- Holds down the two ends of the wire cloth where they meet on a carding drum. Each machine has two drums, so 600 a year.
- The drum is 92 mm long and has a flat, 10 mm wide, under the seam. The cloth's rubber-faced backing there is 2.6 mm thick and should be squeezed by about 0.4 mm.
- Three countersunk tapping screws, 2.9 mm with 5.5 mm heads at 90°, stand 38 mm apart, the middle one at half length.
- Wire roots leave a lane 12 mm wide on the small drum and 18 mm on the large one.
- On the large drum a 5 mm steel needle is pushed along the strip to part the wool. Neither needle nor fibre may catch.
- Wool can be damp and greasy, and rust would stain it.

Damp wool rules out plain steel, so the strip is stainless 304. At 600 a year it is laser cut from sheet, then drilled and countersunk in a jig.

It is as long as the drum, 92 mm, and 10 mm wide. That covers the flat and still clears the wire roots on each side of the narrower lane, so one strip serves both drums.

The heads have to lie flush for the needle. A standard 5.5 mm head has a blunt rim, and its cone would only run out at 6.3 mm, so in a 5.5 mm countersink it would stand up to (6.3 - 5.5) / 2 = 0.4 mm proud. The countersinks are therefore 6.3 mm wide. Down to a 3.2 mm hole that is 1.55 mm deep, so 2 mm sheet still has 0.45 mm of straight hole under it. The same 2 mm keeps the strip stiff between screws 38 mm apart, where the rubber pushes back.

The corners are rounded to 2 mm, and tumbling takes off the burrs that would pick up fibre.

The model, in OpenSCAD:

```openscad
// Seam strip.

$fn = 96;

BASE_W = 120;
GEAR_T = 14;
GEAR_HUB_L = 6;
SIDE_GAP = 4;
GEAR_L = GEAR_T + GEAR_HUB_L;
HEX_L = BASE_W - 2 * SIDE_GAP;
DRUM_W = HEX_L - GEAR_L;
STRIP_W = 10;
STRIP_T = 2;
STRIP_ROUND = 2;
STRIP_PITCH = 38;
TAPPING_SINK = 6.3;  // where the head's cone would run out; its blunt rim is only 5.5
TAPPING_CLEAR = 3.2;

eps = 0.01;

// Through hole with a 90 degree countersink, open at the strip's top
module screw_hole() {
    rotate_extrude()
        polygon([
            [0, -eps],
            [TAPPING_CLEAR / 2, -eps],
            [TAPPING_CLEAR / 2, STRIP_T - (TAPPING_SINK - TAPPING_CLEAR) / 2],
            [TAPPING_SINK / 2 + eps, STRIP_T + eps],
            [0, STRIP_T + eps]
        ]);
}

module strip() {
    difference() {
        linear_extrude(STRIP_T)
            offset(r = STRIP_ROUND)
                offset(delta = -STRIP_ROUND)
                    square([DRUM_W, STRIP_W], center = true);

        // the heads lie flush, so that the needle slides over them
        for (i = [-1:1])
            translate([i * STRIP_PITCH, 0, 0])
                screw_hole();
    }
}

strip();
```
